Please design the cover that closes the nose of our indoor transport robot. Heights are from the floor, widths from the centre line.

It fills the front between two corner pieces whose seams lie 207 mm to each side, with a 1.5 mm gap at each seam. It runs from 22 mm high up to the scanner's slot at 147 mm. The corner pieces lean back 10 mm at the foot, stand upright from 37 to 123 mm, and lean in 23 mm at the top; match them.

- Dock contacts enter up to 40 mm high, within 60 mm of the centre.
- A depth camera looks out level, 101.5 mm high and 5 mm behind the outer face. Its outer lenses are 20 mm to each side and see 87 degrees across. A flush window covers it.
- Two light guides, 6 mm thick, lie at 104.5 mm, from 49 to 168 mm on each side. They must not stand out of the skin.
- Four brackets, glued to the cover's inner face, hold it on the base plate. They are 24 mm wide, stand 112 and 190 mm to each side, and need that face flat from 39 to 75 mm high.

Expect knocks from trolleys. We need 100 a year.

The cover is a wide, shallow shell with one good face, and 100 a year suits a formed sheet: ABS, thermoformed in a hollow tool, trimmed and painted. The wall is 3 mm, and 3 degrees of draft lets it leave the tool. It is 412.5 mm wide and trimmed 27 mm behind its face.

A notch, 142 mm wide at 46 mm high and wider below, lets the dock's contacts in. The camera's opening is a hexagon 52 mm across. At the outer face the view reaches 20 + 5 x tan 43.5° = 24.7 mm from the middle, inside the 26 mm half width.

Each light sits in a recess with a sloping floor, 3 to 8 mm deep along the guide, so a guide 2 mm proud of that floor stays behind the skin. The slots are 6.5 mm high, with 1.6 mm corners for a 3 mm cutter. A small gable rises over the window.

The model, in CadQuery:

```python
"""Front cover. x runs along it from the centre line, y up from the floor, and its outer face lies on z = 0."""

import math
import cadquery as cq

HEIGHT = 208
SEAM_Y = 207
SEAM_GAP = 1.5
SKIRT_Z, CHIN_Z, CHIN_IN = 22, 37, 10
SHOULDER_Z, SILL_Z, SILL_IN = 123, 147, 23
WALL, COVER_DEPTH, DRAFT = 3, 27, 3  # draft of the formed walls
FRONT_DRAW = 0.3  # the sheet thins over a recess's edges, as if they had this radius
TOOL_DEPTH = 32  # how deep a cover is formed before it is trimmed
GABLE_HALF, GABLE_Z, GABLE_RISE = 34, 144, 5  # the ridge rises inward by this angle
NOTCH_Z, NOTCH_HALF, NOTCH_FLARE = 46, 71, 38
EYE_INNER, EYE_OUTER, EYE_TOP, EYE_LOW, EYE_HIGH, EYE_TILT = 44, 173, 109, 84, 98, 22
LIGHT_H = 6
LIGHT_PLAY = 0.25
LIGHT_SLOT_R = 1.6  # a 3 mm cutter routs the slots
FRONT_LIGHT = (47, 170, 104.5)  # from, to, height of its middle
BADGE_Z, BADGE_HALF, BADGE_TIP, BADGE_SIDE = 96, 26, 26, 13  # the hexagon's middle, half width, and its tips and side corners from the middle
SLOPE = math.tan(math.radians(DRAFT))
SECTION = cq.Plane((0, 0, 0), (0, 0, -1), (1, 0, 0))  # takes (inset, height)


def drafted(section):
    """Runs a section's two ends on to the tool's depth, opening by the draft."""
    (low_in, low), (high_in, high) = section[0], section[-1]
    far = TOOL_DEPTH + 3 * WALL
    return [(far, low - (far - low_in) * SLOPE), *section, (far, high + (far - high_in) * SLOPE)]


CHIN = [(CHIN_IN, SKIRT_Z), (0, CHIN_Z)]
SHOULDER = [(0, SHOULDER_Z), (SILL_IN, SILL_Z)]


def bar(section, half, wall=0):
    """A section drawn out along a cover, or the room that a wall leaves in it."""
    outline = cq.Workplane(SECTION).polyline(section).close()
    if wall:
        outline = outline.offset2D(-wall)
    return outline.extrude(half, both=True)


def hollow(outline, deep):
    """A drafted hollow in a cover's face."""
    return cq.Workplane("XY").polyline(outline).close().extrude(-deep, taper=DRAFT)


def facet(low, high, tilt):
    """The plane through a recess's lower edge that leans inward as it rises."""
    along = (cq.Vector(*high) - cq.Vector(*low)).normalized()
    up = cq.Vector(0, 0, 1).cross(along)
    normal = cq.Vector(0, 0, math.cos(math.radians(tilt))) + up * math.sin(math.radians(tilt))
    return cq.Plane(cq.Vector(*low), along, normal)


def front_body(wall=0, half=SEAM_Y + 25):
    base = 2 * SHOULDER_Z - GABLE_Z
    gable = cq.Wire.makePolygon(
        [cq.Vector(x, y, -wall) for x, y in ((-2 * GABLE_HALF, base), (2 * GABLE_HALF, base), (0, GABLE_Z))],
        close=True,
    )
    if wall:
        gable = gable.offset2D(-wall)[0]
    along = cq.Vector(0, math.tan(math.radians(GABLE_RISE)), -1) * (TOOL_DEPTH + WALL)
    ridge = cq.Solid.extrudeLinear(gable, [], along)
    return bar(drafted(CHIN + SHOULDER), half, wall).union(cq.Workplane(obj=ridge))


def front_hollows():
    foot = NOTCH_HALF + NOTCH_Z * math.tan(math.radians(NOTCH_FLARE))
    above = (
        cq.Workplane(facet((EYE_INNER, EYE_LOW), (EYE_OUTER, EYE_HIGH), EYE_TILT))
        .rect(2 * HEIGHT, 2 * HEIGHT)
        .extrude(HEIGHT)
    )
    eye = hollow(
        [(EYE_INNER, EYE_LOW - 2), (EYE_OUTER, EYE_HIGH - 2), (EYE_OUTER, EYE_TOP), (EYE_INNER, EYE_TOP)], 15
    ).intersect(above)
    notch = hollow([(-foot, 0), (foot, 0), (NOTCH_HALF, NOTCH_Z), (-NOTCH_HALF, NOTCH_Z)], TOOL_DEPTH + 4 * WALL)
    return [eye, eye.mirror("YZ"), notch]


def grown(solid, amount, kind="arc"):
    """A solid with all its faces moved outward, or inward if the amount is negative."""
    shells = sorted(solid.shell([], amount, kind=kind).Shells(), key=lambda s: s.Area())
    return cq.Solid.makeSolid(shells[-1] if amount > 0 else shells[0])


def formed(body, hollows, seam, draw):
    """The skin that a hot sheet takes in a hollow tool, trimmed at its seams and at its back."""
    skin, room = body(), body(WALL)
    for h in hollows:
        core = grown(h.solids().val(), -draw, "intersection")
        room = room.cut(cq.Workplane(obj=grown(core, WALL + draw)))
        skin = skin.cut(h)
    trim = cq.Workplane("XY").box(2 * seam - SEAM_GAP, 3 * HEIGHT, 2 * COVER_DEPTH)
    return skin.cut(room).intersect(trim)


def light_slots(light, deep):
    start, end, z = light
    return (
        cq.Workplane("XY")
        .pushPoints([(s * (start + end) / 2, z) for s in (-1, 1)])
        .rect(end - start, LIGHT_H + 2 * LIGHT_PLAY)
        .extrude(-deep)
        .edges("|Z")
        .fillet(LIGHT_SLOT_R)
    )


def badge(deep):
    """The hexagon under the gable."""
    corners = ((BADGE_HALF, -BADGE_SIDE), (BADGE_HALF, BADGE_SIDE), (0, BADGE_TIP))
    return (
        cq.Workplane("XY", origin=(0, BADGE_Z, 0))
        .polyline([(s * x, s * y) for s in (1, -1) for x, y in corners])
        .close()
        .extrude(-deep)
        .edges("|Z")
        .fillet(LIGHT_SLOT_R)
    )


result = (
    formed(front_body, front_hollows(), SEAM_Y, FRONT_DRAW)
    .cut(light_slots(FRONT_LIGHT, COVER_DEPTH))
    .cut(badge(2 * WALL))
)
```
